When a skier has finished, each pull handle of the trainer is parked on the side of its column by this part. The datum is the midpoint between two M5 threads in the flat side plate, 12 mm apart on a level line. The handle is 147 mm long, 21 mm across at the top, about 26 mm from 3 mm lower down and 60 mm at its foot, and must hang clear of the plate. A 3 mm cord from its top runs to a pulley 1,083 mm up, 215 mm out from the plate and 58 mm forward, and draws the handle upward with up to 25 N. The skier parks and frees it with one hand. Two go on each machine: 30,000 a year, indoors.

The cord already pulls the handle up, so the hook needs no catch. It is a roof for the handle's top to press against, with a slot for the cord.

The cord's place is 34 mm from the plate, which leaves about 4 mm beside the 30 mm radius foot even if the handle hangs straight. The slot opens outward, where the cord leads. It is about 6 mm wide at the cord: easy for 3 mm cord, far too narrow for the 21 mm handle. A skirt hangs 8 mm below the roof, so the handle must be drawn down before it can come out.

The part is injection moulded in PA6-GF30. The roof is 4 mm thick and the walls about 3 mm. Sloping side walls join the skirt to a 38 mm high back plate, which takes the screws in two 5.5 mm holes. These need a slide in the mould.

The model, in OpenSCAD:

```openscad
// Hook. The origin is on the face of the side plate, 22 mm above the midpoint between the threads; x points out from the plate, z up.

$fn = 96;

HOOK_REACH = 34;
HOOK_SCREWS = 12; // distance between the two screws
HOOK_SIDE = [[0, -38], [4, -38], [19, -12], [60, -12]]; // lower edge of gusset and skirt
SIDES = [1, -1];
DRAFT = 1; // degrees

// A rib between two trapezia, each [z, inner x, its half width, outer x, its half width].
module fin(low, high) {
    points = [
        for (t = [low, high])
            each [
                [t[1], -t[2], t[0]],
                [t[3], -t[4], t[0]],
                [t[3], t[4], t[0]],
                [t[1], t[2], t[0]]
            ]
    ];
    polyhedron(points, [
        [0, 1, 2, 3],
        [7, 6, 5, 4],
        [0, 3, 7, 4], // inner end
        [1, 5, 6, 2], // outer end
        // the flanks are slightly twisted, so each is two triangles
        [3, 2, 7],
        [2, 6, 7],
        [0, 4, 1],
        [1, 4, 5]
    ]);
}

module hook_block(inset, top, edge) {
    width = 38 - 2 * inset;
    steps = $fn / 4;
    // centre of the arc that rounds the top edge
    z = top - edge;
    r = width / 2 - (z + 40) * tan(DRAFT) - edge / cos(DRAFT);

    hull()
        for (x = [HOOK_REACH - 44, HOOK_REACH])
            translate([x, 0, 0])
                rotate_extrude()
                    polygon([
                        [0, -40],
                        [width / 2, -40],
                        for (i = [0:steps])
                            let (a = DRAFT + (90 - DRAFT) * i / steps)
                                [r + edge * cos(a), z + edge * sin(a)],
                        [0, top]
                    ]);
}

// Extrudes an outline in x and z to both sides of the middle.
module across(points) {
    rotate([90, 0, 0])
        linear_extrude(height = 60, center = true)
            polygon(points);
}

// The socket under the hook that takes the handle's top.
module hook_room() {
    intersection() {
        hook_block(3, -4, 2);
        across([[3, -40], [60, -40], [60, 0], [3 + 0.012 * 40, 0]]);
    }
}

module side() {
    across([[0, 1], each HOOK_SIDE, [60, 1]]);
}

module screw_holes() {
    for (s = SIDES)
        translate([0, s * HOOK_SCREWS / 2, -22])
            rotate([0, 90, 0])
                cylinder(d = 5.5, h = 14, center = true);
}

difference() {
    intersection() {
        hook_block(0, 0, 6);
        side();
    }
    hook_room();
    fin([-20, HOOK_REACH - 3, 2.6, 60, 4], [1, HOOK_REACH - 3.4, 3, 60, 4.4]);
    screw_holes();
}
```
